On a welding robot the torch's shock sensor is held ahead of the tool flange by a bracket below the torch cable. Design that bracket. Positions are from the tool axis, u sideways and v up; distances run forward from the rear plate.

- It joins a rear plate at 0 mm and a sensor holder at 113 mm.
- Each neighbour has M5 screw holes at (−5, −50) and (5, −61), and holes for pins with 4 mm shanks at (5, −50) and (−5, −61). The screws come from outside and reach up to 12 mm into the bracket.
- The sensor, 72 mm across, fills the last 18 mm round the axis.
- The torch body is 50 mm across. Between 40 and 75 mm, leave at least 25 mm below it for fingers.
- The load is 10 N m in any direction, and the torch must return to the same place after refitting.
- 1,000 are made a year.

Both joints lie 113 mm apart in line, so a straight bar would nearly do. What rules it out is the finger room: a top edge at v = −44 leaves only 19 mm under the torch body. I let the bar dip in the middle, its top at −54 and its underside at −78, which gives 29 mm and keeps the depth at 24 mm.

One outline cut through 20 mm 6061-T6 plate makes that shape, so it is milled with only the two ends left to drill. At the sensor the top stays at −44, 8 mm clear.

Each end has two M5 threads and two reamed 4 mm pin holes, set crosswise so that each pair lies on a diagonal of the small face. The pins bring the torch back to its place, and the screws only clamp.

The rear end is the weakest section, 20 × 22 mm less its four holes. At 10 N m sideways it sees 10,000 / 1,300 = 8 MPa, so the bar is sized for stiffness.

The part in CadQuery (millimetres):

```python
"""Torch bracket. x runs forward along the tool axis, and the rear plate's face, the brief's 0 mm, is at x = 105; y is u and z is v."""

import math
import cadquery as cq


class Bolts:
    """A pattern of like screws: heads bear at seat on the side way, and the tapped piece begins at face."""

    def __init__(self, way, seat, face, points, d, length):
        self.way = way
        self.seat = seat
        self.face = face
        self.points = points
        self.d = d
        self.length = length


def polar(radius, angle, centre=(0, 0)):
    return centre[0] + radius * math.cos(math.radians(angle)), centre[1] + radius * math.sin(math.radians(angle))


FLANGE_DISTANCE = 95
PITCH = {3: 0.5, 4: 0.7, 5: 0.8, 6: 1, 8: 1.25, 10: 1.5, 12: 1.75, 16: 2}
TAP_DRILL = {3: 2.5, 4: 3.3, 5: 4.2, 6: 5, 8: 6.8, 10: 8.5, 12: 10.2}
MOUNT_T = 10
BRACKET_W = 20
BRACKET = [(105, -66, 0), (146, -62, 16), (196, -62, 16), (218, -68, 0), (218, -44, 0), (202, -48, 4), (182, -40, -14), (141, -40, -14), (121, -48, 4), (105, -44, 0)]
HOLDER_FROM = 218


def sign(way):
    return -1 if way[0] == "-" else 1


def cover_screws(way, face, points, d, length, thickness):
    return Bolts(way, face + sign(way) * thickness, face, points, d, length)


def dowels(way, face, points, d, length):
    """Dowels stand half their length out of the piece that they are pressed into."""
    return cover_screws(way, face, points, d, length, length / 2)


MOUNT_SCREWS = cover_screws("-x", FLANGE_DISTANCE + MOUNT_T, [(-5, -50), (5, -61)], 5, 16, 4.5)
HOLDER_SCREWS = cover_screws("+x", HOLDER_FROM, MOUNT_SCREWS.points, 5, 25, 13)
MOUNT_DOWELS = dowels("-x", MOUNT_SCREWS.face, [(-y, z) for y, z in MOUNT_SCREWS.points], 4, 12)
HOLDER_DOWELS = dowels("+x", HOLDER_FROM, MOUNT_DOWELS.points, 4, 12)


def corners(circles):
    """Each corner of an outline: its centre, its radius, and the directions of the outward normal before and after it."""
    normals = [math.degrees(math.atan2(b[1] - a[1], b[0] - a[0]) - math.acos((a[2] - b[2]) / math.dist(a[:2], b[:2])))
               for a, b in zip(circles, [*circles[1:], circles[0]])]
    return [((u, v), r, start, start + (end - start) % 360 - 360 * (r < 0))
            for (u, v, r), start, end in zip(circles, [normals[-1], *normals], normals)]


def outline(circles):
    """Draws an outline in the xz plane."""
    wire = cq.Workplane("XZ").moveTo(*circles[0][:2])  # the first corner is sharp
    for centre, r, a, b in corners(circles)[1:]:
        wire = wire.lineTo(*polar(r, a, centre))
        if r:
            wire = wire.threePointArc(polar(r, (a + b) / 2, centre), polar(r, b, centre))
    return wire.close()


def bore(body, d, bolts, depth):
    """Blind holes from the face into the piece."""
    holes = (
        cq.Workplane("YZ", origin=(bolts.face, 0, 0))
        .pushPoints(bolts.points)
        .circle(d / 2)
        .extrude(-sign(bolts.way) * depth)
    )
    return body.cut(holes)


def thread_depth(bolts):
    return bolts.length - abs(bolts.seat - bolts.face) + math.ceil(1.5 * PITCH[bolts.d])


def tapped(body, *patterns):
    """Tapped holes, with the tap drill going two pitches further."""
    for b in patterns:
        depth = thread_depth(b)
        body = bore(body, TAP_DRILL[b.d], b, depth + 2 * PITCH[b.d])
        body = bore(body, b.d, b, depth)
    return body


def dowel_depth(pins):
    return pins.length / 2 + 1


def dowelled(body, *patterns):
    """Reamed blind holes."""
    for pins in patterns:
        body = bore(body, pins.d, pins, dowel_depth(pins))
    return body


bracket = outline(BRACKET).extrude(BRACKET_W / 2, both=True)
bracket = tapped(bracket, MOUNT_SCREWS, HOLDER_SCREWS)
bracket = dowelled(bracket, MOUNT_DOWELS, HOLDER_DOWELS)

result = bracket
```
